A closing piece at the flank of a roller-deck vehicle, between the deck and the end bay. It keeps hands away from the shaft ends and, at one end, the chains behind it. Lengths are from the vehicle's middle, heights from the floor.

- Carried by: the upright end edge of a cross frame, 15 mm thick, at 808 to 823 mm, up to 500 mm high. That edge is 890 mm from the centreline; the vehicle's flank is at 900 mm.
- Beside it: a side cover that ends at 813 mm, and below 326 mm runs on underneath.
- Other side: the end bay's top rail starts at 920 mm.
- Above: containers slide in at 508 mm through a guide whose mouth opens at 875 mm. Nothing may stand above 500 mm inboard of that. The guide's top is at 560 mm.
- Load: a brushing container corner.
- 100 a year, for both ends and both flanks.

What is left open between cover, end bay and guide is an L, so the piece is an L cut from flat S235. It is 10 mm thick and fills the step from the frame's edge at 890 mm to the flank at 900 mm, flush with the cover.

The broad leg runs from 815 to 918 mm and from 330 to 490 mm high, 18 mm under a passing container. The narrow leg stands only beyond 875 mm, where it closes the end of the guide up to 560 mm.

It starts at 815 mm, not at the frame's inner corner. So 8 mm of it lies on the frame's edge, 7 mm of that edge stays free for a fillet weld, and the cover keeps a 2 mm gap. Being flat, it turns over to serve the opposite hand. Laser cutting gives the 2 mm corners; tumbling takes the edges off before welding and paint.

Toward the end bay it stops at 918 mm over its whole height, which gives the same 2 mm gap as at the cover. The top rail is fitted after welding. If the piece ran to 920 mm, just where the rail starts, and welding left it even 1 mm too far out, the rail would no longer go into its place.

The part in CadQuery (millimetres):

```python
"""Frame end, drawn lying flat: x is the length from the vehicle's middle, y the height from the floor, z the thickness."""

import cadquery as cq

TOP = 560
BAY = 920  # the end bays begin here
COVER_TOP = 490
FRAME_END_T, FRAME_END_Y, FRAME_END_LOW = 10, 815, 330
FRAME_END_TO = BAY - 2  # a gap to the end bay's top rail, which is fitted after welding
FLARE_Y = 875

outline = [(FRAME_END_Y, FRAME_END_LOW), (FRAME_END_TO, FRAME_END_LOW), (FRAME_END_TO, TOP), (FLARE_Y, TOP), (FLARE_Y, COVER_TOP), (FRAME_END_Y, COVER_TOP)]
thick = FRAME_END_T
radius = 2

result = cq.Workplane("XY").polyline(outline).close().extrude(thick).edges("|Z").fillet(radius)
```
